This connector joins a resistor's internal 2.5 mm² lead, arriving from above, to the installer's cable of 1.5 to 10 mm² from below, at 8.3 A rms in pulses of up to 47 A, under a roof close to 100 °C. It lies in a ceramic channel 8.4 mm wide, 26.7 mm long and 12.4 mm high, open to the wires at both ends with their line 4 mm above the channel's floor. Two M4 × 12 screws, 10.5 mm apart, come in from the front, opposite that floor, through a window 19 mm long. The connector stands on a step at the channel's lower end, and the window's middle is 11.7 mm above that step. The need is 4,000 a year.

Each wire gets its own screw, so the installer never disturbs the internal lead. A plain bar does this: 8 × 23 × 12 mm, which leaves 0.4 mm of play across the channel.

A 5.5 mm bore runs the full length, 4 mm above the base, with its mouths opened to 6.8 mm to gather the strands of a 10 mm² cable. Above the bore 5.25 mm of metal remains, more than seven M4 threads.

The bore is wider than the screw on purpose. The screw's tip can go down to about 0.5 mm above the bore's floor before its head seats, so a single 1.5 mm² wire is still clamped.

Free-cutting brass conducts well and takes clean threads. Sawn bar, drilled, tapped and nickel plated, needs only stock drills.

CAD program (CadQuery, mm):

```python
"""Power terminal."""

import cadquery as cq

# for 1.5 to 10 mm2
bar_size = (8, 23, 12)
bore = 5.5
bore_z = 4
mouth = 6.8
screw = 4
span = 10.5

bar = (
    cq.Workplane("XY")
    .box(*bar_size, centered=(True, True, False))
    .cut(cq.Workplane("XZ", origin=(0, 0, bore_z)).circle(bore / 2).extrude(bar_size[1], both=True))
    .faces("<Y or >Y")
    .edges("%CIRCLE")
    .chamfer((mouth - bore) / 2)
    .faces(">Z")
    .workplane(origin=(0, 0, bar_size[2]))
    .pushPoints([(0, -span / 2), (0, span / 2)])
    .hole(screw, bar_size[2] - bore_z)
)

result = bar
```
